Two work lamps sit under the hood of a mower and shine forward. This bar holds them. x is from the centre line, y rearward, z up from the ground.

Requirements:
- It spans the hood between side walls of 1.5 mm sheet, inner faces at x ±355.5, and is welded to them. The walls are perforated there: 10 mm holes, 15 mm apart in staggered rows 13 mm apart.
- Lamps: 150 g each, flat backs at y 170, one M6 bolt each from behind at x ±250, z 715.
- The fuel tank's heat shield ends at z 700, just below.
- Engine vibration and heat; damp.
- 200 a year.

The lamps weigh next to nothing; what matters is that the bar doesn't shake and welds easily to thin sheet. A flat strip 711 mm long would flutter. Rolled steel angle, 25 × 25 × 3 in S235, is stiff both ways and comes ready-made, so the part is one saw cut at each end and two drilled holes.

One leg hangs down with its front face at y 170 as the lamps' seat; the other points rearward, away from the light. The heel is at z 730. The holes lie 15 mm from it, which puts the lamps at z 715 and the lower edge at z 705, 5 mm above the heat shield.

The bar is cut to 711 mm, the full distance between the walls, so it also ties them together. The holes are 6.6 mm for M6. With a single bolt, each lamp can be turned a little before tightening.

The bar's ends need sound sheet to be welded to. As the walls are drawn, they don't offer it: one perforation lies behind the foot of the hanging leg, and five more cut into the weld's path or come within 4 mm of the angle, where the thin edge would burn away. Before the hood is made, the walls' designer must leave these six out of each wall: at z 708 the one at y 174; at z 721 those at y 166.5, 181.5 and 196.5; at z 734 those at y 174 and 189. The nearest hole left, at y 204, z 734, then has its edge 4.8 mm from the angle.

The model, in CadQuery:

```python
"""Lamp bar, drawn upside down: the heel lies on the x axis and the drilled leg stands up along +z.

On the mower the heel is at y 170, z 730, and that leg hangs down; the other points rearward, along +y, either way.
"""

import cadquery as cq

CLEAR = {3: 3.4, 4: 4.5, 5: 5.5, 6: 6.6, 8: 9, 10: 11, 12: 13.5, 16: 17.5}  # ISO 273 clearance holes
HOOD_HALF = 357
PANEL_T = 1.5
BAR = 25
BAR_T = 3
LAMP_X = 250
BAR_HOLE = 15
SIDES = (-1, 1)

HOOD_IN = HOOD_HALF - PANEL_T
holes_x = [s * LAMP_X for s in SIDES]
d = CLEAR[6]
half = HOOD_IN

part = (
    cq.Workplane("YZ")
    .polyline([(0, 0), (BAR, 0), (BAR, BAR_T), (BAR_T, BAR_T), (BAR_T, BAR), (0, BAR)])
    .close()
    .extrude(half, both=True)
)
holes = (
    cq.Workplane("XZ")
    .pushPoints([(x, BAR_HOLE) for x in holes_x])
    .circle(d / 2)
    .extrude(-BAR_T)
)

result = part.cut(holes)
```
